On top of a table lamp's column sits the piece that guides a sliding, turning arm of 12.7 mm and carries the M5 hand screw that clamps it. Measured from the column's top end, the column has an M25 x 1 thread for 13 mm down, the arm's lower bearing reaches 81 mm down at full height, and a 16 mm sleeve on the arm must be stopped at 0 when the arm is pulled up. A 50 N push on the head puts 11.5 N m on the arm, the loosened arm weighs about 7 N and must not drop, the piece is in full view, and we make 3,000 a year.

Free-cutting brass suits a visible piece with a fine thread, a bore and a tapped side hole. It is 29 mm across and 38 tall. The lower 16 mm take the column: 3 mm plain to hide the thread's run-out, then thread, then a relief. Bore and thread are turned in one chucking, so the arm stands in line with the column.

Above the socket the bore is 12.9 mm, giving 0.2 mm of play over 22 mm. Its lower edge is the shoulder that stops the sleeve. With the arm's lower bearing, the 11.5 N m becomes about 112 N at the collar's top.

A groove 16 mm across and 2.65 wide holds a 2 mm O-ring, squeezed 0.35 mm on the arm. Its drag, estimated at 11 N, has to be tested. The M5 hole lies 9.5 mm below the top, clear of the groove, with 8 mm of wall to thread.

The part in OpenSCAD (millimetres):

```openscad
// Collar, standing with its foot on z = 0; the column's top end seats at z = 16.

$fn = 96;

COLUMN_D = 25;  // its top is threaded M25 x 1
COLLAR_D = 29;
COLLAR_H = 38;
COLLAR_BORE = 12.9;  // guides the arm
COLLAR_SOCKET = 16;  // takes the column's top
COLLAR_LEAD = 3;  // plain, covers the run-out of the column's thread
COLLAR_RELIEF = 2;
COLLAR_RELIEF_D = 25.4;
DRAG_GROOVE_D = 16;
DRAG_GROOVE_W = 2.65;
DRAG_GROOVE_Z = 19;  // above the collar's foot
EDGE = 0.5;  // chamfer of turned pieces
SCREW_D = 5;
SCREW_DROP = 9.5;  // under the collar's top

thread_end = COLLAR_SOCKET - COLLAR_RELIEF;
eps = 0.01;

module collar() {
    rotate_extrude()
        polygon([
            [COLLAR_BORE / 2, 0],
            [COLLAR_D / 2 - EDGE, 0],
            [COLLAR_D / 2, EDGE],
            [COLLAR_D / 2, COLLAR_H - EDGE],
            [COLLAR_D / 2 - EDGE, COLLAR_H],
            [COLLAR_BORE / 2 + EDGE, COLLAR_H],
            [COLLAR_BORE / 2, COLLAR_H - EDGE]
        ]);
}

module socket() {  // threaded M25 x 1
    translate([0, 0, -eps])
        cylinder(d = COLUMN_D, h = COLLAR_SOCKET + eps);
}

module lead() {
    translate([0, 0, -eps])
        cylinder(d = COLLAR_RELIEF_D, h = COLLAR_LEAD + eps);
}

module relief() {
    translate([0, 0, thread_end])
        cylinder(d = COLLAR_RELIEF_D, h = COLLAR_RELIEF);
}

module drag_groove() {
    translate([0, 0, DRAG_GROOVE_Z])
        cylinder(d = DRAG_GROOVE_D, h = DRAG_GROOVE_W);
}

module screw() {  // tapped M5
    translate([0, 0, COLLAR_H - SCREW_DROP])
        rotate([0, -90, 0])
            cylinder(d = SCREW_D, h = COLLAR_D);
}

difference() {
    collar();
    socket();
    lead();
    relief();
    drag_groove();
    screw();
}
```
